Close the back of a joint motor, hold its rear bearing and carry what sits behind it. Datum: the end face of the motor housing, z away from the motor.

- Housing: 80 mm bore, 93 mm outside, six M3 threads 6 mm deep on an 86.5 mm circle, first at 30°.
- Bearing 25 × 37 × 7, front at z = −3. Behind it a wave washer, 32.2 × 36 mm, works at 1.5 mm height with 25 N. The outer ring must float.
- Brake parts spin up to z = −4.
- Everything behind stands on z = 7: three M3 spacers on a 75 mm circle at 78°, 180° and 282°; a solenoid with a 10 mm long M10 thread at radius 29, 135°; a read head with two M2 screws 11 mm apart, centred at radius 24.5, 225°; a 6 mm lead sleeve at radius 36.1, 315°.

The solenoid's pin takes 62 N sideways when braking. 1,200 a year.

The bearing must run true to the housing, so pilot and bearing seat are turned in one chucking. That makes this a lathe part in 6061-T6, drilled and tapped afterwards.

The pilot is 79.99 mm in diameter and 3 mm long. It stops at z = −3, which keeps it 1 mm off the spinning brake. With the flange's 7 mm the plate is 10 mm thick, exactly the solenoid's thread length, so all of that thread carries the pin's side load.

The seat is 37.02 mm in diameter, which lets the outer ring slide. It is 8.5 mm deep: 7 for the bearing and 1.5 for the washer. A 1.5 mm lip with a 32 mm opening backs the washer and leaves the shaft free.

The six M3 holes are plain 3.4 mm clearance holes. The other holes go right through as well, so all can be drilled from the back in one set-up.

The model, in build123d:

```python
"""Large rear plate. The motor housing's end face, z = 0 in the brief, lies at z = 2 here."""

from math import cos, radians, sin
from types import SimpleNamespace as Sizes
from build123d import *

SHOULDER_STEP = 148.4
CLEAR = {2: 2.4, 2.5: 2.9, 3: 3.4, 4: 4.5, 5: 5.5, 6: 6.6, 8: 9}
LOCATE = 0.005
BEARING_SLIP = 0.01
EDGE = 0.3
BUS = ("+48V", "GND", "CANH", "CANL")
MAIN_BUS = 3 * BUS[:2] + BUS
LARGE = Sizes(
    name="Large", r=60.5, leg=74, step=SHOULDER_STEP, wall=5,
    rim=19.5, crown=(-13, 58), crown_r=43, crown_tilt=17, dome=4, cap_wall=2.4, cap_seat=59, flute_l=17, cap_screw=10, post_r=37.5, post_angle=78,
    rib_r=(47.5, 52.1), rib_z=-5, output_bolts=16,
    band_w=8, seam_at=6, socket_r=53, socket_depth=14, seam_screws=10, seam_screw=8, seam_sink=4, seam_dowel=(5, 12),  # socket
    bolt=4, bolts=12, case_r=51, case_screw=35, output_r=38.5, output_screw=20,
    gear_r=55, race_r=46, spline_r=42.5, cup_r=31, gear_z=(-78, -69, -51, -48), cam_w=9,  # size 25 hat gear
    shelf_z=(-44, -35), barrel_r=46.5,
    stator_r=40, gap_r=25, stack_z=(-38, -13), winding=4,
    bearing=(25, 37, 7), front_bearing_z=-52, preload_t=0.45, seat_r=14, bore_r=10, tube_r=9.5, tube_bearing=(17, 23, 4), shaft_ring=(23.9, 28.3, 1.2),
    brake_z=(-12, -10, -7.5, -4.5, -2), hub_r=18.5, hub_flat=17.5, brake_r=25, tooth_r=31.5, clutch_spring=(38, 47, 0.8),
    plate_z=(-1, 2, 9), plate_screw=(3, 12), pin_r=29, solenoid=(16, 15, 10, 5), leads_hole=6,
    code_r=20, code_h=3, code_hub_h=4, set_screw=(2.5, 4), post=3, spacer_h=20, post_h=12, board_r=45,
    cam_flat=11.3, cam_ring=(22.9, 27.3, 1.2), motor_seal=(25, 35, 4), output_seal=(22, 28, 4), bridge_x=10, bundle_r=2.3,
    bus=MAIN_BUS, tube_plug=(20, 113, 180), branch_plug=(29, 35, 180), lead_lengths=(87, 42, 58), lead_h=25, tube_lead=33, branch_lead=47)
PRELOAD_ROOM = 1.5
PLATE_SCREWS = 6
SOLENOID_ANGLE = 135
SPACER_ANGLE = 180
READER_ANGLE = 225
LEADS_ANGLE = 315
READER_W = 8
READER_SCREWS = 11
DOWN = (Align.CENTER, Align.CENTER, Align.MAX)


def polar(r, angle, z=0):
    return Vector(r * cos(radians(angle)), r * sin(radians(angle)), z)


def circle_of(count, r, z, offset=0.5):
    """Places on a bolt circle."""
    return [Rot(0, 0, (k + offset) * 360 / count) * Pos(r, 0, z) for k in range(count)]


def outline(corners, plane=Plane.XZ):
    """A closed sketch. A corner's third number rounds it; a negative one chamfers it."""
    with BuildSketch(plane, mode=Mode.PRIVATE) as sketch:
        with BuildLine():
            Polyline([corner[:2] for corner in corners], close=True)
        make_face()
        for u, v, size in (corner for corner in corners if len(corner) == 3):
            vertex = sketch.vertices().sort_by_distance((u, v, 0))[0]
            if size > 0:
                fillet(vertex, size)
            else:
                chamfer(vertex, -size)
    return sketch.sketch


def drill(places, d, depth):
    with Locations(*places):
        Cylinder(d / 2, depth, align=DOWN, mode=Mode.SUBTRACT)


def post_places(s, z):
    return [Rot(0, 0, side * s.post_angle) * Pos(s.post_r, 0, z) for side in (1, -1)]


def spacer_places(s, z):
    return [*post_places(s, z), Pos(polar(s.post_r, SPACER_ANGLE, z))]


def plate_screw_places(s, z):
    return circle_of(PLATE_SCREWS, (s.stator_r + s.barrel_r) / 2, z)


def reader_place(s):
    return Rot(0, 0, READER_ANGLE) * Pos(s.code_r + 0.5 + READER_W / 2, 0, s.plate_z[2])


def reader_screw_places(s, lift=0):
    return [reader_place(s) * Pos(0, side * READER_SCREWS / 2, lift) for side in (1, -1)]


def rear_plate_section(s):
    pilot, seat, back = s.plate_z
    seat_r, floor = s.bearing[1] / 2 + BEARING_SLIP, pilot + s.bearing[2] + PRELOAD_ROOM
    return outline([(seat_r, pilot, -EDGE), (s.stator_r - LOCATE, pilot, -EDGE), (s.stator_r - LOCATE, seat), (s.barrel_r, seat),
                    (s.barrel_r, back, -EDGE), (seat_r - 2.5, back), (seat_r - 2.5, floor), (seat_r, floor)])


def leads_hole(s):
    return polar(s.stator_r - 0.9 - s.leads_hole / 2, LEADS_ANGLE, s.plate_z[2])


s = LARGE

back, thick = s.plate_z[2], s.plate_z[2] - s.plate_z[0]
with BuildPart() as plate:
    revolve(rear_plate_section(s), Axis.Z)
    drill([leads_hole(s)], s.leads_hole, thick)
    drill(plate_screw_places(s, back), CLEAR[s.plate_screw[0]], thick)
    drill(spacer_places(s, back), s.post, thick)
    drill(reader_screw_places(s), 2, thick)
    drill([polar(s.pin_r, SOLENOID_ANGLE, back)], s.solenoid[2], thick)

result = plate.part
```
